This is the upper half of a housing at the end of a drone's arm: it carries the motor and, with the lower half, grips the arm. Take the rotor's axis and the tube's axis as datum, x outward. The 30 mm tube ends at x = −39 and has a 4 mm hole in its top at −64. The motor's foot, 74 mm across, has a 24.9 mm pilot 2 mm deep, four M4 threads on a 40 mm circle at 45°, and a cable seal of 13 mm at x = −24; its shaft screw hangs 6.7 mm below the foot. Cable plugs in the lower half reach 9.3 mm above the tube's axis. The lower half has M3 threads at x = −75 and −52, y = ±20.8, and at 42.5, ±14. Its nose, 38 mm wide, ends at x = 52 and holds a lamp, whose lens stands 1.5 mm above the tube's axis. Lift is 117 N and torque 4.2 N m, in spray and sun. Make 2,400 a year.

Shaft screw and plugs together take 6.7 + 9.3 = 16 mm, so the roof stands 18 mm above the tube's axis and leaves 2 mm of height between them, wherever the leads run. The drum is 76 mm across, just more than the motor's foot.

A thin shell with a tube seat, flanges and bosses would be slow to mill. At this number it is die cast in A380 with 2 mm walls and 2° draft, then drilled in a jig and powder coated, with the pilot's hole, the tube's seat and the peg masked. Some 0.07 mm of powder on each face would close the hole to 24.86 mm and swell the peg to 4.04 mm, and neither would then fit its mate.

The tail wraps the tube for about 41 mm. Its parting face is cut back by 0.15 mm there, so the four tail screws squeeze the tube before the flanges can meet. A cast peg of 3.9 mm drops into the tube's hole and stops the housing from turning.

The roof has a 25 mm hole for the pilot, four of 4.5 mm for the motor's screws and one of 14 mm round the cable seal. Six 3.4 mm holes take the screws to the lower half.

CAD program (CadQuery, mm):

```python
"""Pod top."""

from math import cos, radians, sin, tan
import cadquery as cq

TUBE_D = 30
CLEAR = {3: 3.4, 4: 4.5, 5: 5.5, 6: 6.6}  # holes for screws
SHUT_OFF = 4  # the lean of a face where a tube's seat runs out, and the mould's halves shut on each other
POD_D = 76
POD_TOP = 18
POD_WALL = 2
POD_DRAFT = 2
NOSE_X = 52
NOSE_W = 38
NOSE_TOP = 5
TAIL_X, TAIL_W, TAIL_T, TUBE_END, THROAT_D = -82, 50, 5, -39, 22
CLAMP_X, CLAMP_GAP = -41, 0.15  # behind this the halves stand apart, and squeeze the tube
PEG_X = -64
PEG_D = 3.9
TAIL_SCREWS = [(x, y) for x in (-75, -52) for y in (20.8, -20.8)]
NOSE_SCREWS = [(42.5, y) for y in (14, -14)]
BOSS_D = 7
FOOT_CIRCLE = 40
PILOT_D = 25
PHASE_X = -24
PHASE_D = 13


def arm_section(points):
    """The section of a round piece that lies along the arm: (radius, distance) about x."""
    return cq.Workplane("XY").polyline([(x, r) for r, x in points]).close()


def polar(r, angle):
    return r * cos(radians(angle)), r * sin(radians(angle))


def pod_body(height, nose, wall=0.0):
    """Drum and lamp nose; with a wall, the room inside them."""
    drum = (
        cq.Workplane("XY")
        .circle(POD_D / 2 - wall)
        .extrude(height - wall, taper=POD_DRAFT)
        .edges(">Z")
        .fillet(3.5 - wall)
    )
    outline = cq.Sketch().rect(NOSE_X - wall, NOSE_W - 2 * wall).vertices().fillet(4.5 - wall)
    return (
        cq.Workplane("XY", origin=((NOSE_X - wall) / 2, 0, 0))
        .placeSketch(outline)
        .extrude(nose - wall, taper=POD_DRAFT)
        .faces(">Z")
        .edges()
        .fillet(0.8 if wall else 1.5)
        .union(drum)
    )


def pod_skin(height, nose):
    """A half from outside, solid: the body, and the tail that grips the tube."""
    r = TUBE_D / 2 + POD_WALL
    shut_off = cq.Plane((TAIL_X + 1, 0, 0), (0, 1, 0), (1, 0, -tan(radians(SHUT_OFF))))
    barrel = (
        arm_section([(0, TAIL_X - 1), (r, TAIL_X - 1), (r, -20), (0, -20)])
        .revolve(180, (0, 0, 0), (1, 0, 0))
        .cut(cq.Workplane(shut_off).rect(POD_D, POD_D).extrude(-10))
    )
    flange = (
        cq.Sketch()
        .polygon([
            (TAIL_X, TAIL_W / 2),
            (TAIL_X, -TAIL_W / 2),
            (-20, -TAIL_W / 2 - 3),
            (-20, TAIL_W / 2 + 3),
            (TAIL_X, TAIL_W / 2),
        ])
        .vertices("<X")
        .fillet(3)
    )
    return (
        cq.Workplane("XY")
        .placeSketch(flange)
        .extrude(TAIL_T, taper=POD_DRAFT)
        .union(barrel)
        .union(pod_body(height, nose))
    )


def pod_casting(height, nose, bosses):
    room = pod_body(height, nose, POD_WALL)
    for spot, foot, top in bosses:
        room = room.cut(
            cq.Workplane("XY", origin=(*spot, foot))
            .circle(BOSS_D / 2)
            .extrude(top - foot, taper=-POD_DRAFT)
        )
    r, throat = TUBE_D / 2, THROAT_D / 2
    bore = arm_section(
        [(0, TAIL_X - 2), (r, TAIL_X - 2), (r, TUBE_END), (throat, TUBE_END + 1), (throat, -25), (0, -25)]
    ).revolve(360, (0, 0, 0), (1, 0, 0))
    clamp = cq.Workplane("XY", origin=(CLAMP_X - POD_D / 2, 0, 0)).box(POD_D, POD_D, 2 * CLAMP_GAP)
    return pod_skin(height, nose).cut(room).cut(bore).cut(clamp)


def pod_top_casting():
    half = pod_casting(POD_TOP, NOSE_TOP, [(spot, 0, NOSE_TOP) for spot in NOSE_SCREWS])
    peg = cq.Solid.makeCone(
        PEG_D / 2,
        PEG_D / 2 - 2 * tan(radians(POD_DRAFT)),
        2,
        cq.Vector(PEG_X, 0, TUBE_D / 2 + 0.2),
        cq.Vector(0, 0, -1),
    )
    return half.union(cq.Workplane(obj=peg))


FOOT_SCREWS = [polar(FOOT_CIRCLE / 2, 45 + 90 * k) for k in range(4)]

top = pod_top_casting()
for spots, d in (
    (TAIL_SCREWS + NOSE_SCREWS, CLEAR[3]),
    (FOOT_SCREWS, CLEAR[4]),
    ([(0, 0)], PILOT_D),
    ([(PHASE_X, 0)], PHASE_D + 1),
):
    top = top.cut(cq.Workplane("XY").pushPoints(spots).circle(d / 2).extrude(2 * POD_TOP, both=True))

result = top
```
